- Purpose: carries two collars that hold an upright titanium water probe, 1 kg, inside the plastic side cheek of an underwater crawler.
- Datum: the lowest cheek screw; (forward, up) in mm.
- Cheek: a flat HDPE plate 15 mm thick. M5 screws come through it from outside at (0, 0), (0, 25), (0, 100) and (0, 127).
- Collars: acetal, 22 mm high, each with two M4 threads facing the cheek. The threads lie at forward 2 and −36, at up −38 and 114.
- The probe's axis is 40 mm from the cheek's face; the collars reach to 30 mm from that axis.
- A frame tube lies below, its top at up −65.
- Seawater; no anode protects this spot.
- One per crawler, 12 a year.

The rail does not touch the titanium probe, but in aluminium it would corrode here round its stainless screws, as no anode reaches it. Acetal avoids the question and is stiff enough for 10 N.

The gap between cheek and collars is 10 mm, which sets the thickness. It also gives the M5 screws 10 mm of thread, twice their diameter, so no nuts are needed behind the probe. The four M5 holes are tapped right through.

The collars' M4 screws go in from the cheek's side. Their heads are countersunk, so the rail lies flat on the cheek, which then keeps them from backing out. The collars are fitted first, and the whole mount goes onto the cheek as one unit.

The outline is a plain rectangle of 54 × 196 mm with 5 mm corners. It covers both collars and ends 10 mm above the frame tube. It is milled from sheet and drilled in a jig.

The model, in CadQuery:

```python
"""Probe rail. Its top face lies on the cheek. X runs to the rear and Y up; the lowest cheek screw is at (-472, 360)."""

import cadquery as cq

SIDES = (1, -1)  # rear, front of the probe's axis
CLEAR = {2: 2.4, 3: 3.4, 4: 4.5, 5: 5.5, 6: 6.6, 8: 9, 10: 11}
SINK = 2.24  # ISO 10642 head, in diameters
CHEEK_SMALL_Y, CHEEK_SMALL_ZS = -472, (487, 460, 385, 360)
PROBE_Y = -455
PROBE_COLLAR_ZS = (322, 474)
PROBE_SCREW_DY = 19
PROBE_RAIL = (54, 196, 10)
PROBE_RAIL_Z = 403


result = (
    cq.Workplane("XY")
    .center(PROBE_Y, PROBE_RAIL_Z)
    .box(*PROBE_RAIL, centered=(True, True, False))
    .edges("|Z")
    .fillet(5)
    .faces(">Z")
    .workplane(origin=(0, 0, 0))
    .pushPoints([(CHEEK_SMALL_Y, z) for z in CHEEK_SMALL_ZS])
    .hole(5)  # M5
    .faces(">Z")
    .workplane(origin=(0, 0, 0))
    .pushPoints([(PROBE_Y + s * PROBE_SCREW_DY, z) for z in PROBE_COLLAR_ZS for s in SIDES])
    .cskHole(CLEAR[4], SINK * 4, 90)
)
```
